A bare glass display sits on top of a classroom robot, where fingers would chip its edges. It needs a frame. Take the glass's centre as the origin, with z up from the circuit board.

- Glass: 16.6 mm along x, 24.7 mm along y, from z = 1.2 to 2.5.
- Picture: 10.9 × 21.8 mm, centred at x = 1.5.
- A flat cable 10 mm wide leaves the middle of the side at −x. It bows out 1.15 mm past the glass and folds down beneath it.
- The frame may be fixed to the glass but must need no holes in the board.
- It should hide everything except the picture.

The frame is a shallow box without a floor, moulded in black nylon (PA6). It stands on the board and is bonded to the face of the glass, so the board needs no holes.

Walls and roof are 0.8 mm. The room inside is 16.9 × 25 mm, which leaves 0.15 mm round the glass. The roof's underside meets the glass at z = 2.5, so the whole frame is 3.3 mm high. Its window is 11.3 × 22.2 mm and shifted 1.5 mm with the picture, so the wide blank strip beside the cable is hidden. At 12 mm wide it would show 0.55 mm of blank glass along each long side of the picture. As it is, 0.2 mm still shows on every side: the glass can lie 0.15 mm off centre, and the frame must not cover the picture.

The cable bows out further than a 0.8 mm wall allows. If the wall were left open at that point, the cable's fold would stand 0.2 mm proud of the frame, with 1 mm of it in view from above and all of it from the side. Wall and roof are therefore carried round the fold in a bulge, at least 0.2 mm clear of it. With its 0.8 mm wall the bulge juts 1.2 mm past the side and makes the frame 19.7 mm wide; the brief sets no limit on width.

The short sides are plain, so the frame leaves a mould that opens along z without slides. Even a dimple 0.15 mm deep in each would be an undercut, and the core behind the wall keeps it from giving way, so the tool would need a slide at each end. The brief asks for no dimples.

The model, in build123d:

```python
"""Display bezel."""

from build123d import *

HOLDER_DRAFT = 0.5
BEZEL_SIZE = (18.5, 26.6)
BEZEL_WALL = 0.8
VIEW_X, VIEW_SIZE = 1.5, (11.3, 22.2)
GLASS_SIZE = (16.6, 24.7, 1.3)
TAPE_SIZE = (7, 22, 1.2)
TAIL_W, TAIL_OUT, TAIL_PLAY = 10, 1.15, 0.2  # the tail's fold bows out past the glass
BEZEL_H = TAPE_SIZE[2] + GLASS_SIZE[2] + BEZEL_WALL
UP = (Align.CENTER, Align.CENTER, Align.MIN)

with BuildPart() as bulge:  # carries wall and roof round the tail's fold
    with BuildSketch():
        with Locations((-GLASS_SIZE[0] / 2, 0)):
            Rectangle(2 * (TAIL_OUT + TAIL_PLAY + BEZEL_WALL), TAIL_W + 0.6 + 2 * BEZEL_WALL)
    extrude(amount=BEZEL_H, taper=HOLDER_DRAFT)
    chamfer(bulge.edges().group_by(Axis.Z)[-1], 0.2)

with BuildPart() as bezel:
    with BuildSketch():
        Rectangle(*BEZEL_SIZE)
    extrude(amount=BEZEL_H, taper=HOLDER_DRAFT)
    chamfer(bezel.edges().group_by(Axis.Z)[-1], 0.2)
    add(bulge.part)
    Box(BEZEL_SIZE[0] - 2 * BEZEL_WALL, BEZEL_SIZE[1] - 2 * BEZEL_WALL, BEZEL_H - BEZEL_WALL, align=UP, mode=Mode.SUBTRACT)
    with BuildSketch(Plane.XY.offset(BEZEL_H)):
        with Locations((VIEW_X, 0)):
            RectangleRounded(*VIEW_SIZE, 0.3)
    extrude(amount=-BEZEL_WALL, mode=Mode.SUBTRACT)
    with Locations((-GLASS_SIZE[0] / 2, 0)):  # clears the display's tail
        Box(2 * (TAIL_OUT + TAIL_PLAY), TAIL_W + 0.6, BEZEL_H - BEZEL_WALL, align=UP, mode=Mode.SUBTRACT)

result = bezel.part
```
